- Job: hide the cut edge of a switchboard door and close the gaps round a drawout breaker to IP40 (no 1 mm wire).
- Datum: centre of the door's cut-out, on the door's outer face.
- Door: flat steel, cut-out 325 x 340 mm. Ten 4.5 mm holes stand on a centred 339 x 354 mm rectangle, pitched 169.5 mm across and 118 mm down.
- Screws: M3 button heads on 7 mm washers, 333 N each, heads sunk.
- Breaker cover: 313 x 266 mm, centred 31 mm above datum. It slides through and may arrive 1 mm aside.
- Racking panel: 313 x 42.5 mm, centred 142.75 mm below datum.
- Room: 420 mm square, 6 mm in front, 10 mm behind.
- Load: 30 N push anywhere, including between cover and panel, where no door supports it.
- Fitted at 20 °C, runs at -5 to 60 °C.
- Electrically insulating, UL 94 V-0, matt dark grey, under 220 g.
- 20,000 a year.

Insulation, V-0 and 20,000 a year point to flame-retardant PC-ABS, injection moulded in one piece and coloured through.

The openings are 314 x 267 and 314 x 43.5 mm, which leaves 0.5 mm round cover and panel. A solid 5 mm plate would weigh 239 g, so the back is hollowed to a 3 mm face, with a rim, bosses and ribs that land on the door.

The 18.5 mm bar between the openings has no door behind it. Two lips and a spine make it 9 mm deep, and 30 N at mid-span then gives about 23 MPa. The lip continues round both openings inside the cut-out, flared 20 degrees to guide the cover in.

Screw holes of 4 mm and counterbores of 8 mm let the frame move 0.5 mm each way as it grows against the steel. The counterbores are 2.5 mm deep, enough for head and washer at 2.15 mm.

Outer edges and counterbores are drafted toward the front, pockets, lip and screw holes toward the back, so the tool needs no slides.

CAD program (CadQuery, mm):

```python
"""Frame. Lies face up, centred on its outline; the door's face is z = 0."""

import math

import cadquery as cq

WIDTH = 364
HEIGHT = 379
DEPTH = 5
RAIL = 25
SLOT_HEIGHT = 43.5  # for the cradle's racking controls
CROSSBAR = 18.5
CORNER_RADIUS = 1
EDGE_RADIUS = 0.5
FACE_DRAFT = 3  # on the textured edges and in the counterbores
OPENING_WIDTH = WIDTH - 2 * RAIL
WINDOW_BOTTOM = RAIL + SLOT_HEIGHT + CROSSBAR
WINDOW_HEIGHT = HEIGHT - RAIL - WINDOW_BOTTOM  # the breaker's cover slides through it
WINDOW_Y = WINDOW_BOTTOM + (WINDOW_HEIGHT - HEIGHT) / 2
CROSSBAR_Y = WINDOW_BOTTOM - (CROSSBAR + HEIGHT) / 2
SLOT_Y = RAIL + (SLOT_HEIGHT - HEIGHT) / 2
COLUMNS = 3
ROWS = 4
HOLE_D = 4  # the frame floats 0.5 each way on its screws, as it grows against the warm steel door
COUNTERBORE_D = 8  # gives the washer the same float
COUNTERBORE_DEPTH = 2.5
SEAT_RADIUS = 0.1
SEAT_Z = DEPTH - COUNTERBORE_DEPTH
SPAN_X = WIDTH - RAIL
SPAN_Y = HEIGHT - RAIL
PITCH_X = SPAN_X / (COLUMNS - 1)
PITCH_Y = SPAN_Y / (ROWS - 1)
HOLES = [
    (column * PITCH_X - SPAN_X / 2, row * PITCH_Y - SPAN_Y / 2)
    for column in range(COLUMNS)
    for row in range(ROWS)
    if column in (0, COLUMNS - 1) or row in (0, ROWS - 1)
]
WALL = 3
RIM = 2
LONG_RIB_WIDTH = 1.2
CROSS_RIB_WIDTH = 1.6  # carries the lip over the edge of the door's cut-out
BOSS_D = 11
POCKET_RADIUS = 1
ROOT_RADIUS = 0.75
BACK_DRAFT = 1
CROSS_RIBS = 6  # in each rail
HOLLOW_DEPTH = DEPTH - WALL
LIP_HEIGHT = 4  # behind the door's face
LEAD_IN = 20  # degrees of flare, which guide in the breaker's cover from behind
SPINE_WIDTH = 1.6  # rib along the crossbar, as high as the lip
LIP_X = OPENING_WIDTH + 2 * WALL
LIP_Y = HEIGHT - 2 * RAIL + 2 * WALL
GROOVE_WIDTH = (CROSSBAR - 2 * WALL - SPINE_WIDTH) / 2


def rounded(width, height, radius):
    """A rectangle with round corners."""
    return cq.Sketch().rect(width, height).vertices().fillet(radius).reset()


def openings():
    """The window and the slot where they are narrowest, level with the door's face."""
    return (
        cq.Sketch()
        .push([(0, WINDOW_Y)])
        .rect(OPENING_WIDTH, WINDOW_HEIGHT)
        .reset()
        .push([(0, SLOT_Y)])
        .rect(OPENING_WIDTH, SLOT_HEIGHT)
        .reset()
        .vertices()
        .fillet(CORNER_RADIUS)
        .reset()
    )


def rib_outline(growth):
    """Outside of the rib from boss to boss, grown by the draft."""
    return (
        cq.Sketch()
        .rect(SPAN_X + LONG_RIB_WIDTH + 2 * growth, SPAN_Y + LONG_RIB_WIDTH + 2 * growth)
        .push(HOLES)
        .circle(BOSS_D / 2 + growth)
        .reset()
        .clean()
        .vertices()
        .fillet(POCKET_RADIUS - growth)
        .reset()
    )


def at_rib(corner):
    """True for a pocket's corners at the ribs, false for the ends of the lip's round corners."""
    x, y = abs(corner.Center().x), abs(corner.Center().y)
    reach = CORNER_RADIUS + WALL + 0.01
    return not (LIP_X / 2 - reach < x < LIP_X / 2 + 0.01 and y > LIP_Y / 2 - reach)


def inner_pockets():
    """Pockets between the long rib and the lip, parted by cross ribs that tie the two together."""
    return (
        cq.Sketch()
        .rect(SPAN_X - LONG_RIB_WIDTH, SPAN_Y - LONG_RIB_WIDTH)
        .face(lip_outline, mode="s")
        .push(HOLES)
        .circle(BOSS_D / 2, mode="s")
        .reset()
        .rarray(SPAN_X / CROSS_RIBS, 1, CROSS_RIBS, 1)
        .rect(CROSS_RIB_WIDTH, SPAN_Y, mode="s")
        .reset()
        .rarray(1, SPAN_Y / CROSS_RIBS, 1, CROSS_RIBS)
        .rect(SPAN_X, CROSS_RIB_WIDTH, mode="s")
        .reset()
        .push([(0, CROSSBAR_Y)])
        .rect(SPAN_X, CROSS_RIB_WIDTH, mode="s")
        .reset()
        .clean()
        .vertices()
        .filter(at_rib)
        .fillet(POCKET_RADIUS)
        .reset()
    )


windows = openings()
lip_outline = rounded(LIP_X, LIP_Y, CORNER_RADIUS + WALL)

frame = (
    cq.Workplane("XY")
    .placeSketch(rounded(WIDTH, HEIGHT, CORNER_RADIUS))
    .extrude(DEPTH, taper=FACE_DRAFT)
    .cut(cq.Workplane("XY").placeSketch(windows).extrude(DEPTH, taper=-FACE_DRAFT))
    .faces(">Z")
    .edges()
    .fillet(EDGE_RADIUS)
)

# Lip with its lead-in
lip = (
    cq.Workplane("XY")
    .placeSketch(lip_outline)
    .extrude(-LIP_HEIGHT, taper=BACK_DRAFT)
    .cut(cq.Workplane("XY").placeSketch(windows).extrude(-LIP_HEIGHT, taper=-LEAD_IN))
)
frame = frame.union(lip)

# Pockets behind the rails, and a groove on each side of the crossbar's spine
draft = HOLLOW_DEPTH * math.tan(math.radians(BACK_DRAFT))
rib_block = (
    cq.Workplane("XY")
    .placeSketch(
        rib_outline(0),
        rib_outline(draft).moved(cq.Location(cq.Vector(0, 0, HOLLOW_DEPTH))),
    )
    .loft()
)
outer_pocket = (
    cq.Workplane("XY")
    .placeSketch(rounded(WIDTH - 2 * RIM, HEIGHT - 2 * RIM, POCKET_RADIUS))
    .extrude(HOLLOW_DEPTH, taper=BACK_DRAFT)
    .cut(rib_block)
)
pockets = cq.Workplane("XY").placeSketch(inner_pockets()).extrude(HOLLOW_DEPTH, taper=BACK_DRAFT)
frame = frame.cut(outer_pocket).cut(pockets)
for side in (-1, 1):
    groove_y = CROSSBAR_Y + side * (GROOVE_WIDTH + SPINE_WIDTH) / 2
    frame = frame.cut(
        cq.Workplane("XY", origin=(0, groove_y, -LIP_HEIGHT))
        .placeSketch(rounded(OPENING_WIDTH, GROOVE_WIDTH, POCKET_RADIUS))
        .extrude(LIP_HEIGHT + HOLLOW_DEPTH, taper=BACK_DRAFT)
    )
frame = frame.faces("|Z").faces(">Z[-2]").edges().fillet(ROOT_RADIUS)

# Counterbores widen toward the face, screw holes toward the back
seats = cq.Workplane("XY", origin=(0, 0, SEAT_Z)).pushPoints(HOLES)
frame = (
    frame.cut(seats.circle(COUNTERBORE_D / 2).extrude(COUNTERBORE_DEPTH, taper=-FACE_DRAFT))
    .faces("|Z")
    .faces(">Z[-2]")
    .edges()
    .fillet(SEAT_RADIUS)
)
frame = frame.cut(seats.circle(HOLE_D / 2).extrude(-SEAT_Z, taper=-BACK_DRAFT))

result = frame
```
